For acceptance runs, a wafer robot hangs by its flange in a floor stand that must offer the port of a vacuum chamber's floor: a Ø264 bore, a flat face under the Ø320 flange, whose edge is chamfered 1 mm, and 16 M8 threads on Ø296, closed below and taking 10.5 mm of screw. This plate, 300 a year, lies removably in a seat ring with a Ø486 recess, whose floor is 13 mm and whose rim 7 mm below the port's face; the floor is 6 thick and open to Ø380, and the steel plate under it, open as wide, has 12 M6 threads on Ø424. It stands in view in a clean room, carries the robot's estimated 55 kg (540 N) and a 300 N sideways push, and should be light, as robot and stand together may weigh 155 kg.

This is a ring of 6061-T6, turned and then drilled. It weighs about 5.8 kg; in steel it would be 17.

The recess allows 13 mm of thickness, but the blind M8 holes are 16.25 deep with their drill ends. A boss of Ø370 therefore hangs 9 mm below the plate, through the Ø380 opening, and leaves 5.75 mm of metal under each hole. In a chamber these threads lie on the vacuum side of the flange's seal, where a through hole would leak.

The rim is Ø485.8, so the recess centres the plate within 0.1 mm. Twelve M6 screws go through it and the seat ring into the steel plate, their heads sunk 6.5 mm to stay below the face. Four M8 threads on Ø466 take jacking screws, which press on the ring's floor and lift the plate out.

The visible top is coated white, with the seal face masked. A groove 2 mm deep, from Ø318 to Ø330, lets the coat end below the flange.

The part in CadQuery (millimetres):

```python
"""Adapter plate. Has the port of a transfer chamber's floor: bore, seal face and 16 M8, which are blind, as they lie on the seal's vacuum side. z = 0 is the face that rests on the seat ring's floor; the port's face is at z = 13."""

import cadquery as cq

LEAD_IN, EDGE = 0.5, 0.3  # chamfers of seats and spigots; of short or thin ones, and of edges that a hand meets
PITCH = {2.5: 0.45, 3: 0.5, 4: 0.7, 5: 0.8, 6: 1, 8: 1.25, 16: 2}
CLEAR = {2.5: 2.9, 3: 3.4, 4: 4.5, 5: 5.5, 6: 6.6, 8: 9}
COUNTERBORE = {3: 6.5, 4: 8, 5: 10, 6: 11, 8: 15}

ADAPTER_D, ADAPTER_T = 486, 13
ADAPTER_GROOVE, ADAPTER_GROOVE_H = (318, 330), 2  # round the seal face
PORT_BOSS_D, PORT_BOSS_H = 370, 9  # under the adapter plate
SPIGOT_D = 264


def sunk(size):
    """How deep a cap screw's head is let in."""
    return size + 0.5


rim, (inner, outer) = ADAPTER_D - 0.2, ADAPTER_GROOVE
top = cq.Workplane("XY", origin=(0, 0, ADAPTER_T))
boss = cq.Workplane("XY").circle(PORT_BOSS_D / 2).extrude(-PORT_BOSS_H)

# Plate, boss and bore
part = (
    cq.Workplane("XY")
    .circle(rim / 2)
    .extrude(ADAPTER_T)
    .faces("<Z")
    .edges()
    .chamfer(LEAD_IN)
    .union(boss)
    .copyWorkplane(top)
    .hole(SPIGOT_D)
    .faces("<Z")
    .edges()
    .chamfer(LEAD_IN)
    .faces(">Z")
    .edges()
    .chamfer(1)
)

# Groove round the seal face
part = (
    part.copyWorkplane(top)
    .circle(outer / 2)
    .circle(inner / 2)
    .cutBlind(-ADAPTER_GROOVE_H)
    .faces(">Z")
    .edges()
    .filter(lambda e: inner - 1 < 2 * e.radius() < outer + 1)
    .chamfer(EDGE)
)

# Adapter bolts and jacking holes
part = (
    part.copyWorkplane(top)
    .polarArray(424 / 2, 0, 360, 12)
    .cboreHole(CLEAR[6], COUNTERBORE[6], sunk(6))
    .copyWorkplane(top)
    .polarArray(466 / 2, 45, 360, 4)
    .hole(8)
    .faces(">Z")
    .edges()
    .filter(lambda e: e.radius() < COUNTERBORE[6])
    .chamfer(EDGE)
)

# Blind tapped holes, drilled three pitches deeper than the thread
part = (
    part.copyWorkplane(top)
    .polarArray(296 / 2, 0, 360, 16)
    .cboreHole(8 - PITCH[8], 8, 12.5, 12.5 + 3 * PITCH[8])
)

result = part
```
